This frame holds a tilting camera behind the dome of an underwater vehicle. Zero lies on the tilt axis, on the hull's centreline: x forward, y to port, z up.

- **Support:** a ring's rear face at x −16, with M2.5 threads at y ±12.5, z ±34.3. The pivots' supports pass through its opening, 66 mm across. The hull's bore is 88 mm.
- **Cradle:** y −27.7 to 17.7, sweeping a 20.1 mm radius through 80° each way. It turns on a 6 mm trunnion to port and a 3 mm pin to starboard.
- **Gears:** 34 mm across, y 23.3 to 27.3, centred at x 0 and x −32.
- **Servo:** ears seat at y 12.2, with 2.2 mm thread-forming screws at x −32, z 8.6 and −19.2. Case 22.8 × 12.2 mm. Stall torque 0.18 N m.
- **Heat sink:** top at z −30.5, front end at x −22, 60 mm wide; keep it from lifting. A desiccant pack lies on it: x −40.5 to −22.5, y ±19, up to z −24.
- **Leads:** need a tie point to starboard.

Dry, 0 to 50 °C. 300 a year.

Plate, pivots, servo seat and hold-downs point in several directions, and the loads are small: at stall the gears push with 0.18 / 0.016 = 11 N. At 300 a year I print it in PA12, in one piece and without a tool.

The base is a disc 80 mm across and 3 mm thick, screwed to the ring from behind. A window 46 mm square lets the cradle swing through, with 0.3 mm free at each side. A second opening to port lets the gears mesh.

Two cheeks carry the pivots. The one beside the gear is 5 mm thick, because it takes the tooth force; the other is 3.5 mm. Their holes are 0.3 mm larger than the pivots.

A 3 mm wall behind the disc carries the servo, with bosses 7.6 mm deep for its screws. Two fingers reach back over the heat sink's end with 0.3 mm of play. A slotted lug takes the cable tie.

The part in build123d (millimetres):

```python
"""Camera base."""

import math
from types import SimpleNamespace
from build123d import *

SIDES = (1, -1)  # port, starboard
CLEAR = {1.6: 1.8, 2: 2.4, 2.2: 2.6, 2.5: 2.9, 3: 3.4, 4: 4.5, 5: 5.5}  # clearance holes
PILOT = 1.75  # for thread-forming screws of 2.2
HULL_HALF = 100
RING_FLANGE = 4
RING_SPIGOT = 12
RING_HOLE_R, RING_HOLE_ANGLE = 36.5, 20
DOME_X = HULL_HALF + RING_FLANGE
LIP_X = HULL_HALF - RING_SPIGOT
SINK_TOP = -30.5
TILT_MODULE = 1
TILT_TEETH = 32
TILT_GEAR_Y = 23.3
TRUNNION_D = 6
PIVOT_D = 3
RUN = 0.3
BASE_D, BASE_T, CHEEK_R, BASE_WINDOW_H = 80, 3, 6, 46
CRADLE_Y = (-27.7, 17.7)
TILT_SERVO = SimpleNamespace(length=22.8, width=12.2, ears=32.3, ear_t=2.5, holes=27.8, up=6.8, down=15.9, axis=6.1, collar=4, spline=4.8, screw=2)
SERVO_BOSS_D = 5.5
PILOT_DEEP = 7.6
FINGER_Y, FINGER_L = (20, 25), 7
TIE_LUG_Y, TIE_LUG_L, TIE_LUG_H = -32, 20, 10
TILT_CENTRES = TILT_MODULE * TILT_TEETH


def polar(radius, angle):
    return radius * math.cos(math.radians(angle)), radius * math.sin(math.radians(angle))


UPPER_HOLES = [polar(RING_HOLE_R, 90 + s * RING_HOLE_ANGLE) for s in SIDES]
LOWER_HOLES = [(u, -v) for u, v in UPPER_HOLES]
DOWN = (Align.CENTER, Align.CENTER, Align.MAX)


def outline(*corners, on=Plane.XY):
    """A face through corners (u, v). A third number rounds the corner, or chamfers it if negative; a bare number between two corners is the radius of an arc."""
    points = [(c, corners[k - 1]) for k, c in enumerate(corners) if isinstance(c, tuple)]
    with BuildSketch() as sketch:
        with BuildLine():
            for k, (corner, before) in enumerate(points):
                if isinstance(before, tuple):
                    Line(before[:2], corner[:2])
                else:
                    RadiusArc(points[k - 1][0][:2], corner[:2], before)
        make_face()
        for u, v, size in (c for c, _ in points if len(c) > 2):
            vertex = sketch.vertices().sort_by_distance((u, v, 0))[0]
            if size > 0:
                fillet(vertex, size)
            else:
                chamfer(vertex, -size)
    face = sketch.sketch.face()
    return on * (face if face.normal_at().Z > 0 else -face)


def at(x, y, z, way=(0, 0, 1), across=None):
    """A place whose z axis points along way, and whose x axis along across."""
    return Plane((x, y, z), x_dir=across or ((0, way[0], 0) if abs(way[0]) == 1 else (1, 0, 0)), z_dir=way).location


PORT = (0, 1, 0)
ABOVE = (0, 0, 1)


def servo_middle(servo):
    return servo.axis - servo.length / 2


def servo_holes(servo):
    return [(servo_middle(servo) + s * servo.holes / 2, 0) for s in SIDES]


TILT_SERVO_Y = TILT_GEAR_Y - RUN - TILT_SERVO.collar - TILT_SERVO.up
TILT_SERVO_AT = at(-TILT_CENTRES, TILT_SERVO_Y, 0, PORT, ABOVE)

front = LIP_X - DOME_X
back, left, right = front - BASE_T, CRADLE_Y[0] - RUN, CRADLE_Y[1] + RUN
with BuildPart() as base:
    with BuildSketch(Plane.YZ.offset(back)):
        Circle(BASE_D / 2)
    extrude(amount=BASE_T)
    wall = [(back, -BASE_WINDOW_H / 2 - 4), (back, BASE_WINDOW_H / 2 + 4), (back - 6, BASE_WINDOW_H / 2 + 4), (-TILT_CENTRES - 9, 13, 3),
            (-TILT_CENTRES - 9, -BASE_WINDOW_H / 2, 3), (back - 2.5, -BASE_WINDOW_H / 2), (back - 2.5, -BASE_WINDOW_H / 2 - 4)]
    extrude(outline(*wall, on=Plane.XZ.offset(-TILT_SERVO_Y)), BASE_T)  # carries the tilt servo
    with Locations(at(0, (left + right) / 2, 0, PORT)):  # room for the cradle's sweep
        Cylinder(-back + 1.5, right - left - 10, mode=Mode.SUBTRACT)
    with BuildSketch(Plane.YZ.offset(back)):
        with Locations(((left + right) / 2, 0)):
            RectangleRounded(right - left, BASE_WINDOW_H, 6)
        with Locations((TILT_GEAR_Y - RUN + 10, 0)):  # the gears go in and mesh here
            RectangleRounded(20, 26, 1)
        with Locations(*UPPER_HOLES, *LOWER_HOLES):
            Circle(CLEAR[2.5] / 2)
    extrude(amount=BASE_T, mode=Mode.SUBTRACT)
    cheek = [(back, -CHEEK_R), (0, -CHEEK_R), -CHEEK_R, (CHEEK_R, 0), -CHEEK_R, (0, CHEEK_R), (back, CHEEK_R)]
    for y, thick, pivot in ((TILT_GEAR_Y - RUN, TILT_GEAR_Y - RUN - right, TRUNNION_D), (left, 3.5, PIVOT_D)):
        extrude(outline(*cheek, on=Plane.XZ.offset(-y)), thick)
        with Locations(at(0, y, 0, PORT)):
            Hole((pivot + RUN) / 2, thick + 1)
    with Locations(TILT_SERVO_AT):
        with Locations(*servo_holes(TILT_SERVO)):
            Cylinder(SERVO_BOSS_D / 2, PILOT_DEEP, align=DOWN)
            Hole(PILOT / 2, PILOT_DEEP)
        with Locations((servo_middle(TILT_SERVO), 0)):
            Box(TILT_SERVO.length + 0.5, TILT_SERVO.width + 0.5, PILOT_DEEP, align=DOWN, mode=Mode.SUBTRACT)
    with BuildSketch(Plane.XZ.offset(-TIE_LUG_Y)):  # the unit's leads are tied to this lug
        with Locations((back - TIE_LUG_L / 2 + 1, 0)):
            RectangleRounded(TIE_LUG_L + 2, TIE_LUG_H, 1.5)
        with Locations((back - TIE_LUG_L + 4, 0)):
            Rectangle(2, 5, mode=Mode.SUBTRACT)
    extrude(amount=BASE_T)
    under = SINK_TOP + RUN  # two fingers hold the heat sink's front end down
    finger = [(back, under), (back, under + 4), (back - FINGER_L, under + 4), (back - FINGER_L, under, -1)]
    for y in (FINGER_Y[1], -FINGER_Y[0]):
        extrude(outline(*finger, on=Plane.XZ.offset(-y)), FINGER_Y[1] - FINGER_Y[0])

result = base.part
```
